This plate closes the top of a six-rotor drone's hub, 24 mm above a lower plate, and holds six arms at 30, 90, 150, 210, 270 and 330 degrees about the centre. Each arm has two clamp blocks with faces of 7 x 31 mm at radii of 56 and 92 mm, drawn up by M3 bolts 12.5 mm to each side of the arm; 18 N of thrust at 400 mm radius loads them with up to 172 N. A soldered board 82 mm across lies below the centre and must stay in reach. On top stand four M3 posts at radius 76 mm, at 60, 120, 240 and 300 degrees, and two power units of 32 x 18 mm at x = ±74 mm, whose leads are tied down at x = ±97, y = ±6.2 mm. A driver must reach screws below at (±27, -93) mm and on each arm at radius 56 mm. Leads rise outside a 220 mm circle; 20 are needed a year.

The clamp loads act close to the bolts, so thin, strong sheet is enough: 1.5 mm of 7075-T6. Everything is a flat outline with holes, which a laser cuts in one setting.

The disc is 204 mm across. That leaves 7 mm of metal outside the outer bolt holes and stays clear of the rising leads. A 96 mm hole in the middle leaves 7 mm all round the board, so its joints can be reached after assembly.

Between an arm's two clamps there are 29 mm of unused plate. A window of 24 x 20 mm goes there and takes no bearing face from either clamp. Under each power unit a 20 x 30 mm window saves more mass, and the unit still rests on 6 mm at each end.

Bolt, post and tie holes are 3.4 mm. The eight access holes are 5 mm, enough for a hex key but too small to weaken the rim much.

The part in CadQuery (millimetres):

```python
"""Upper plate."""

from math import cos, radians, sin
import cadquery as cq

FRAME_T = 1.5
M3_FREE = 3.4
ARM_ANGLES = [30 + 60 * k for k in range(6)]
ROOT_BOLT_Y = 12.5
ROOT_CLAMP_RS = (56, 92)
HUB_D = 204
WINDOW_R = 74
UPPER_WINDOW = (24, 20)
MODULE_R = 74
TIE_R = 97
TIE_Y = 6.2
DECK_POST_R = 76
BAR_Y = -93
BAR_SCREW_X = 27


def polar(r, angle, x=0, y=0):
    return x + r * cos(radians(angle)), y + r * sin(radians(angle))


def turned(point, angle):
    x, y = point
    return polar(y, angle + 90, *polar(x, angle))


def corners(x, y):
    return [(x, y), (-x, y), (-x, -y), (x, -y)]


ROOT_HOLES = [turned((r, s * ROOT_BOLT_Y), a) for a in ARM_ANGLES for r in ROOT_CLAMP_RS for s in (1, -1)]
DOG_HOLES = [polar(ROOT_CLAMP_RS[0], a) for a in ARM_ANGLES]
DECK_HOLES = [polar(DECK_POST_R, a) for a in (60, 120, 240, 300)]
BAR_HOLES = [(BAR_SCREW_X, BAR_Y), (-BAR_SCREW_X, BAR_Y)]


def window(distance, angle, w, h, r=5):
    """Cutter for a window with round corners, turned about the plate's centre."""
    return (
        cq.Workplane("XY")
        .box(w, h, FRAME_T, centered=(True, True, False))
        .edges("|Z")
        .fillet(r)
        .translate((distance, 0, 0))
        .rotate((0, 0, 0), (0, 0, 1), angle)
    )


def make_upper_plate():
    plate = cq.Workplane("XY").circle(HUB_D / 2).circle(96 / 2).extrude(FRAME_T)
    for a in ARM_ANGLES:
        plate = plate.cut(window(WINDOW_R, a, *UPPER_WINDOW))
    for a in (0, 180):
        plate = plate.cut(window(MODULE_R, a, 20, 30))
    return (
        plate.pushPoints(ROOT_HOLES + DECK_HOLES + corners(TIE_R, TIE_Y))
        .circle(M3_FREE / 2)
        .cutBlind(FRAME_T)
        .pushPoints(BAR_HOLES + DOG_HOLES)
        .circle(5 / 2)  # for the driver
        .cutBlind(FRAME_T)
    )


result = make_upper_plate()
```
